This guard covers one half, from the centre line outward, of the space between an engine and its radiator fan. 800 a year.

Heights are from the crank axis, widths from the centre line, depths forward from the fan housing's front plate.

- The housing is 505 mm wide on this side, from 165 mm below to 865 mm above. A flat side plate closes the guard at 505 mm.
- The fan is 860 mm across, 350 mm up. A 280 mm damper turns on the crank axis at 153 to 185 mm depth.
- The engine's timing cover fills 195 to 240 mm depth. It is up to 280 mm wide, and its chin is 185 mm wide and 125 mm below.
- Passing through the guard's front: cylinder head, 135 mm wide, top at 520 mm; a 110 mm pump, 215 mm out and 200 mm up; a foot's edge, slanting from 220 mm out and 30 mm up to 350 mm out and 268 mm below.
- The engine rocks by 6 mm.
- Pipes limit the height to 175 mm below and 875 mm above.
- The fan's air enters through the guard; ISO 13857 applies.

The guard has to let air in, keep fingers out and clear a moving engine. I laser cut it from 1.5 mm DC01 sheet and fold it into a floor, an upright front, a slanting upper face and a short top. Floor and top lap the fan housing by 42 mm.

The front's opening follows the engine's outline with 10 mm to spare, since the engine rocks by 6. Slots are 10 mm wide and 32 mm long. ISO 13857 asks for 80 mm behind such a gap, and the floor's slots lie 86 mm or more from the fan.

The damper is the exception, only 25 mm above the floor. There the floor stays blank for 200 mm from the centre line, and its front edge turns up as an apron that passes 8 mm from the timing cover. The hood is welded to the side plate and powder coated with it.

CAD program (CadQuery, mm):

```python
"""Rear guard hood, drawn in the whole set's axes: x runs from the engine to the fan, with the fan housing's front plate at 2700; y runs outward from the centre line; z runs up, with the crank axis at 660."""

import cadquery as cq
import math

SAE_X, CRANK_Z = 1440, 660
T = 2
GUARD_T = 1.5
BEND_R = 3
NOTCH = T + BEND_R + 1
LIP = 22
BLOCK_X = (140, 1020)
SKIRT = 190
JACKET = 135
HEAD_TOP = 520
TIMING_CHIN, TIMING_CHEEK, TIMING_KNEE, TIMING_SHOULDER = (185, -125, 40), (280, 130), (185, 200), (100, 430)
FUEL_PUMP_AT = (215, 200)
FUEL_PUMP_R = 55
ENGINE_FOOT_TOP = 30
FOOT_T = 10
GUSSET_HEAD = (SKIRT + FOOT_T + 20, ENGINE_FOOT_TOP)
SHROUD_X, SHROUD_HALF, SHROUD_Z = 2700, 505, (495, 1525)
GUARD_X = 2455
GUARD_KNEE = (2640, 1340)
GUARD_LAP = 42
MESH = (10, 32)
MESH_PITCH = (15, 38)
GUARD_TOE = 316  # the guard's edge slants up past the engine foot's gusset from this width
APRON_GAP, APRON_TOP, BLANK_HALF = 8, 580, 205  # ISO 13857: a gap of 8 lies over 20 from the damper, and the floor's slots of 10 over 80
GUARD_GAP = 10  # between the fan guard and the engine, which rocks by 6 here; ISO 13857 asks 80 from such a gap to what turns


def polygon(*corners):
    """A closed outline; a third number at a corner rounds it."""
    points = [c[:2] for c in corners]
    outline = cq.Sketch().polygon([*points, points[0]])
    for corner in corners:
        if corner[2:] and corner[2]:
            nearest = cq.selectors.NearestToPointSelector((*corner[:2], 0))
            outline = outline.reset().vertices(nearest).fillet(corner[2])
    return outline.reset()


def spaced(count, pitch, centre=0):
    return [centre + (k - (count - 1) / 2) * pitch for k in range(count)]


def steps(lo, hi, pitch):
    """As many places as fit between lo and hi at that pitch, centred."""
    return spaced(int((hi - lo) / pitch) + 1, pitch, (lo + hi) / 2)


def pair(offset, centre=0):
    return centre - offset, centre + offset


def bent_section(path, thickness):
    """The corners of a folded sheet's section. The path follows the outside face; all bends turn the same way, with the thickness as inside radius."""
    points = [cq.Vector(*p) for p in path]
    ways = [(b - a).normalized() for a, b in zip(points, points[1:])]
    turn = math.copysign(1, ways[0].cross(ways[1]).z)
    normals = [cq.Vector(-w.y, w.x) * turn for w in ways]
    shifts = [normals[0], *[(a + b) * (1 / (1 + a.dot(b))) for a, b in zip(normals, normals[1:])], normals[-1]]
    bends = len(path) - 2
    near = [0, *[2 * thickness] * bends, 0]
    far = [0, *[thickness] * bends, 0]
    back = [p + s * thickness for p, s in zip(points, shifts)]
    return [*[(p.x, p.y, r) for p, r in zip(points, near)], *[(p.x, p.y, r) for p, r in zip(back, far)][::-1]]


def timing_outline(gap):
    """The line that runs `gap` outside the timing cover's outline."""
    cover = polygon((-TIMING_CHIN[0], *TIMING_CHIN[1:]), TIMING_CHIN, (*TIMING_CHEEK, 80), (TIMING_CHEEK[0], 260, 60), (*TIMING_SHOULDER, 60),
                    (-TIMING_SHOULDER[0], TIMING_SHOULDER[1], 60), (-TIMING_KNEE[0], TIMING_KNEE[1], 80))
    return cq.Sketch().face(cover.wires().val().offset2D(gap)[0])


def mesh(across, along, keep=lambda u, v: True):
    """The places of staggered guard slots, narrower than a finger."""
    spots = [(u, v + k % 2 * MESH_PITCH[1] / 2) for k, u in enumerate(steps(*across, MESH_PITCH[0])) for v in steps(along[0] + MESH[1] / 2, along[1] - MESH[1] / 2, MESH_PITCH[1])]
    return [(u, v) for u, v in spots if v + MESH[1] / 2 <= along[1] and keep(u, v)]


GUARD_Z = SHROUD_Z[0] - GUARD_T, SHROUD_Z[1] + GUARD_T
GUARD_PROFILE = [(SHROUD_X + GUARD_LAP, GUARD_Z[1]), (GUARD_KNEE[0], GUARD_Z[1]), (GUARD_X, GUARD_KNEE[1]), (GUARD_X, GUARD_Z[0]), (SHROUD_X + GUARD_LAP, GUARD_Z[0])]

near, far = 0.5, SHROUD_HALF
slant = cq.Plane(
    origin=(GUARD_X, 0, GUARD_KNEE[1]),
    xDir=(GUARD_KNEE[0] - GUARD_X, 0, GUARD_Z[1] - GUARD_KNEE[1]),
    normal=(GUARD_KNEE[1] - GUARD_Z[1], 0, GUARD_KNEE[0] - GUARD_X),
)
reach, (low, high) = FUEL_PUMP_AT[0] + FUEL_PUMP_R + GUARD_GAP, pair(FUEL_PUMP_R + GUARD_GAP, CRANK_Z + FUEL_PUMP_AT[1])
skirt, jacket, top = GUSSET_HEAD[0] + GUARD_GAP / 2, JACKET + GUARD_GAP, CRANK_Z + HEAD_TOP + GUARD_GAP
knee, lean = TIMING_KNEE[0] + GUARD_GAP, (TIMING_KNEE[0] - TIMING_SHOULDER[0]) / (TIMING_SHOULDER[1] - TIMING_KNEE[1])
knee_z, foot_top = min(CRANK_Z + TIMING_KNEE[1], low - GUARD_GAP), CRANK_Z + ENGINE_FOOT_TOP + GUARD_GAP
edge = [(0, GUARD_Z[0]), (GUARD_TOE, GUARD_Z[0]), (GUARD_TOE, GUARD_Z[0] + NOTCH), (skirt, foot_top), (knee + 5, foot_top), (knee, knee_z),
        (knee - lean * (low - knee_z), low), (reach, low, FUEL_PUMP_R + GUARD_GAP - 1), (reach, high, FUEL_PUMP_R + GUARD_GAP - 1), (jacket, high), (jacket, top, GUARD_GAP), (0, top)]
apron, (chin_y, chin_z, chin_r) = SAE_X + BLOCK_X[1] + APRON_GAP, TIMING_CHIN
flare = math.atan2(TIMING_CHEEK[0] - chin_y, TIMING_CHEEK[1] - chin_z)
corner = chin_y + APRON_GAP * (1 - math.sin(flare)) / math.cos(flare), CRANK_Z + chin_z - APRON_GAP
chin = [(0, corner[1]), (*corner, chin_r + APRON_GAP), (corner[0] + (APRON_TOP - corner[1]) * math.tan(flare), APRON_TOP), (0, APRON_TOP)]
shoulder = [(skirt + LIP, APRON_TOP), (GUARD_TOE - NOTCH, GUARD_Z[0] + 2 * NOTCH), (GUARD_TOE - NOTCH, APRON_TOP)]
rim = cq.Workplane("XY").placeSketch(timing_outline(GUARD_GAP + MESH_PITCH[0])).extrude(1).val()


def beside_engine(y, z):
    if any(rim.isInside(cq.Vector(y, end, 0.5)) for end in pair(MESH[1] / 2, z - CRANK_Z)):
        return False
    gusset = skirt + (GUARD_TOE - skirt) * (foot_top - z + MESH[1] / 2) / (foot_top - GUARD_Z[0])
    widths = [(gusset, GUARD_Z[0], foot_top), (knee + MESH_PITCH[0], GUARD_Z[0], low), (reach, low, high), (jacket, high, top)]
    return not any(abs(y) < width + MESH_PITCH[0] and start - MESH[1] < z < end + MESH[1] for width, start, end in widths)


# the folded guard, cut out around the engine and its timing cover
hood = (
    cq.Workplane("XZ", origin=(0, near, 0))
    .placeSketch(polygon(*bent_section(GUARD_PROFILE, GUARD_T)))
    .extrude(-(far - near))
)
hood = hood.cut(
    cq.Workplane("YZ", origin=(GUARD_X, 0, 0))
    .placeSketch(polygon(*edge))
    .extrude(apron + NOTCH - GUARD_X)
)
hood = hood.cut(
    cq.Workplane("YZ", origin=(GUARD_X, 0, CRANK_Z))
    .placeSketch(timing_outline(GUARD_GAP))
    .extrude(GUARD_T)
)

# the apron under the timing cover
apron_path = [(apron + LIP, GUARD_Z[0]), (apron, GUARD_Z[0]), (apron, APRON_TOP)]
hood = hood.union(
    cq.Workplane("XZ", origin=(0, near, 0))
    .placeSketch(polygon(*bent_section(apron_path, GUARD_T)))
    .extrude(-(GUARD_TOE - NOTCH - near))
)
for outline in (chin, shoulder):
    hood = hood.cut(
        cq.Workplane("YZ", origin=(apron, 0, 0))
        .placeSketch(polygon(*outline))
        .extrude(GUARD_T)
    )

# guard slots in the front, the floor and the slant
across = (near + 25, far - 25)
front_slots = mesh(across, (GUARD_Z[0] + 20, GUARD_KNEE[1] - 20), beside_engine)
floor_slots = mesh(across, (GUARD_X + 40, SHROUD_X - 8), lambda y, x: abs(y) > BLANK_HALF)
slant_slots = mesh(across, (20, math.dist(*GUARD_PROFILE[1:3]) - 20))

hood = hood.cut(
    cq.Workplane("YZ", origin=(GUARD_X, 0, 0))
    .pushPoints(front_slots)
    .rect(*MESH)
    .extrude(GUARD_T, combine=False)
)
hood = hood.cut(
    cq.Workplane("XY", origin=(0, 0, GUARD_Z[0]))
    .pushPoints([(x, y) for y, x in floor_slots])
    .rect(*MESH[::-1])
    .extrude(GUARD_T, combine=False)
)
hood = hood.cut(
    cq.Workplane(slant)
    .pushPoints([(v, y) for y, v in slant_slots])
    .rect(*MESH[::-1])
    .extrude(-GUARD_T, combine=False)
)

result = hood
```
